- Carries one guide roller at the side of a travelling carriage's rail.
- Datum: the post's foot, facing down.
- Under the foot sits an eccentric bush with a 38 mm collar, its bolt hole 2 mm off centre. An M12 bolt from below clamps roller and bush, and reaches 20 mm into the post.
- The bush is turned to set the roller. After that the bolt must not work loose, although the roller reverses all day.
- A 12 mm plate, 190 mm high, meets the post's flank on each of two opposite sides, from 10 to 200 mm above the foot. The flank that faces away from the rail stays free.
- A 4 mm cover lies on the plates' upper ends, with a half-round notch, 60.4 mm across, for the half of the post that faces the rail. On one post of each machine, a bracket is welded to the top.
- Load: 1.5 kN sideways, 20 mm below the foot.
- Grit and vibration.
- 80 a year, four to a machine.

Strength doesn't size this post. The roller's 1.5 kN bends it with about 45 N m where the plate begins, which is 2 MPa in a 60 mm round bar. The seat asks for more: the eccentric collar swings out to 21 mm from the bolt, and the foot must back it in every position. A 60 mm bar does so with 8 mm to spare inside its chamfer.

The length of 210 mm leaves 10 mm below the plates for the weld to run out. Above them it has the same room only on the side away from the rail. Toward the rail the cover lies there, 0.2 mm off the post, so on that side the weld stops at the plates' upper ends. The post stands 6 mm out of the cover, where one of the four carries its bracket.

The foot is tapped M12, 24 mm deep, for the 20 mm of bolt. Against loosening, an M8 cross thread enters from the flank 12 mm above the foot and meets the bolt's thread. The plates begin lower than that, so the post is welded in with this thread a quarter turn from them, facing away from the rail. A lock screw there holds the bolt and can be slackened to reset the roller; its tip is brass, so that it doesn't bruise the bolt's thread.

Bright S235 bar already has a good outside, so the lathe only faces and chamfers the ends before tapping.

The part in FreeCAD (millimetres):

```python
"""Roller post. A lock screw from the side keeps the roller's bolt from turning."""

import FreeCAD as App
import Part
from FreeCAD import Vector

PITCH = {3: 0.5, 4: 0.7, 5: 0.8, 6: 1.0, 8: 1.25, 10: 1.5, 12: 1.75, 20: 1.5}
LEAD_IN = 0.5
POST_D = 60
POST_L = 210
LOCK_SCREW_Z = 12
DOWN = Vector(0, 0, -1)
RIGHT = Vector(1, 0, 0)


def drilled(shape, d, depth, point, normal):
    """Hole from a face, against its normal."""
    return shape.cut(Part.makeCylinder(d / 2, depth, point, normal * -1))


def tapped(shape, d, depth, point, normal):
    """Blind thread; the core hole runs three pitches deeper."""
    shape = drilled(shape, d, depth, point, normal)
    return drilled(shape, round(d - PITCH[d] + 0.01, 1), depth + 3 * PITCH[d], point, normal)


LOCK_SCREW_SEAT = Vector(POST_D / 2, 0, LOCK_SCREW_Z)

post = Part.makeCylinder(POST_D / 2, POST_L)
post = post.makeChamfer(LEAD_IN, [e for e in post.Edges if isinstance(e.Curve, Part.Circle)])
post = tapped(post, 12, 24, Vector(0, 0, 0), DOWN)
post = drilled(post, 8, POST_D / 2, LOCK_SCREW_SEAT, RIGHT)

result = post
Part.show(result)
```
